This is the main frame of an electric rod actuator. It joins a front flange to a rear bearing block and guides the nut carrier between them. Stations run from its front end, on the rod's axis.

- The end pieces stand 412.5 mm apart and are 44 mm high. Their spigots are 34.97 mm across, 5.5 mm long in front and 4.5 mm behind.
- Each end piece has 4.5 mm screw holes at (±18, ±18) and a 3.1 mm dowel hole at (14.5, 14.5).
- A 33 mm carrier slides inside over 312 mm. Two shoes, 7.66 mm wide, reach 18.8 mm from the axis on the left and right and stop it turning.
- Grease is injected from the side at station 392.
- Users fix brackets anywhere along it with M3 square nuts, 5.5 x 1.8 mm. The flange covers the front ends of both sides. Above and below, it has notches 5.8 mm wide and 5 mm deep, 12 mm to each side of the axis, through which nuts slide in. The rear block covers the rear ends of all four faces.
- End blows reach 1.6 kN. Workshop air, 0 to 40 °C.
- 500 a year.

The bore, the shoe tracks and the bracket fixing all run the full length, and 500 a year is some 206 m of section. That suits an extrusion in 6063-T6, sawn, machined at the ends and anodised.

- **Bore:** 34 mm clears the carrier by 0.5 mm a side. Tracks 8 mm wide leave the shoes 0.17 mm a side.
- **Ends:** an extruded bore is not true enough to locate on, so both ends are bored to 35 mm, 6 mm deep.
- **Screws:** four round ports are part of the section. They need only tapping, M4 and 12 mm deep.
- **T-slots:** two on each face, with a 3.3 mm mouth and 5.8 mm inside, so the nut slides but cannot turn. Since the flange covers the side slots' ends, a 7 mm window behind it lets nuts in.
- **Grease port:** 6.5 mm, drilled into a shoe track, where the wall is only 3 mm.

The part in CadQuery (millimetres):

```python
"""Body. Z runs from its front end toward the rear, Y is up, and X points to the side with the grease port."""

from math import radians, tan
import cadquery as cq

OVERALL = 459.5
LEAD_IN = 0.5
DOWEL_TIGHT = 0.01
PITCH = {2: 0.4, 2.5: 0.45, 3: 0.5, 4: 0.7, 5: 0.8}
DRILL_POINT = 140
DOWEL_D = 3
DOWEL_HOLE = 6


def four(x, y):
    return [(x, y), (-x, y), (-x, -y), (x, -y)]


BODY_W, BODY_L, BODY_R = 44, 412.5, 2
BORE_D = 34
GROOVE_W, GROOVE_TO = 8, 19  # tracks of the wear shoes
SLOT_AT = 12
SLOT_MOUTH, SLOT_LIP, SLOT_W, SLOT_H = 3.3, 1.5, 5.8, 2.1  # T-slot for DIN 562 M3 square nuts
WINDOW_L, WINDOW_DEPTH = 7, 2  # a nut drops into a side slot here; behind the flange
PROFILE_R = 0.4
PORT_AT, PORT_THREAD = 18, 12  # screw ports, tapped M4 at both ends
PORTS = four(PORT_AT, PORT_AT)
SEAT_D, SEAT_L = 35, 6
BODY_DOWEL = (14.5, 14.5)
GREASE_D, GREASE_AT = 6.5, OVERALL - 67.5  # on the +X side


def turned(points):
    """A solid turned about Z from a section (diameter, z)."""
    return (
        cq.Workplane("XZ")
        .polyline([(d / 2, z) for d, z in points])
        .close()
        .revolve(360, (0, 0, 0), (0, 1, 0))
    )


def point_of(d):
    return d / 2 / tan(radians(DRILL_POINT / 2))


def core_of(d):
    return round(d - PITCH[d], 2)


def blind(d, depth):
    return turned([(0, 0), (d, 0), (d, depth), (0, depth + point_of(d))])


def seat(d, depth):
    """A flat-bottomed bore with a lead-in."""
    return turned([(0, 0), (d + 2 * LEAD_IN, 0), (d, LEAD_IN), (d, depth), (0, depth)])


def in_slot(edge):
    c = edge.Center()
    return abs(min(abs(c.x), abs(c.y)) - SLOT_AT) < SLOT_W / 2 + 0.1


def extrusion():
    top = BODY_W / 2
    slot_y = top - SLOT_LIP - SLOT_H / 2
    tees = (
        cq.Workplane("XY")
        .pushPoints([(SLOT_AT, slot_y), (-SLOT_AT, slot_y)])
        .rect(SLOT_W, SLOT_H)
        .extrude(BODY_L)
        .pushPoints([(SLOT_AT, top), (-SLOT_AT, top)])
        .rect(SLOT_MOUTH, 2 * SLOT_LIP + 1)
        .extrude(BODY_L)
    )
    section = cq.Workplane("XY").rect(BODY_W, BODY_W).extrude(BODY_L).edges("|Z").fillet(BODY_R)
    for angle in (0, 90, 180, 270):
        section = section.cut(tees.rotate((0, 0, 0), (0, 0, 1), angle))
    section = section.edges("|Z").filter(in_slot).fillet(PROFILE_R)

    bore = cq.Workplane("XY").circle(BORE_D / 2).extrude(BODY_L)
    groove = (
        cq.Workplane("XY")
        .rect(2 * GROOVE_TO, GROOVE_W)
        .extrude(BODY_L)
        .edges("|Z")
        .fillet(PROFILE_R)
    )
    ports = cq.Workplane("XY").pushPoints(PORTS).circle(core_of(4) / 2).extrude(BODY_L)
    return section.cut(bore).cut(groove).cut(ports)


body = extrusion()

# both ends are machined alike
threads = cq.Workplane("XY").pushPoints(PORTS).circle(4 / 2).extrude(PORT_THREAD)
dowel = blind(DOWEL_D - DOWEL_TIGHT, DOWEL_HOLE).translate((*BODY_DOWEL, 0))
for tool in (seat(SEAT_D, SEAT_L), threads, dowel):
    body = body.cut(tool).cut(tool.mirror("XY", (0, 0, BODY_L / 2)))

grease = (
    cq.Workplane("YZ", origin=(BODY_W / 2, 0, GREASE_AT))
    .circle(GREASE_D / 2)
    .extrude(-BODY_W / 4)
)
windows = (
    cq.Workplane("XY")
    .pushPoints(four(BODY_W / 2, SLOT_AT))
    .rect(2 * WINDOW_DEPTH, SLOT_W)
    .extrude(WINDOW_L)
)

result = body.cut(grease).cut(windows)
```
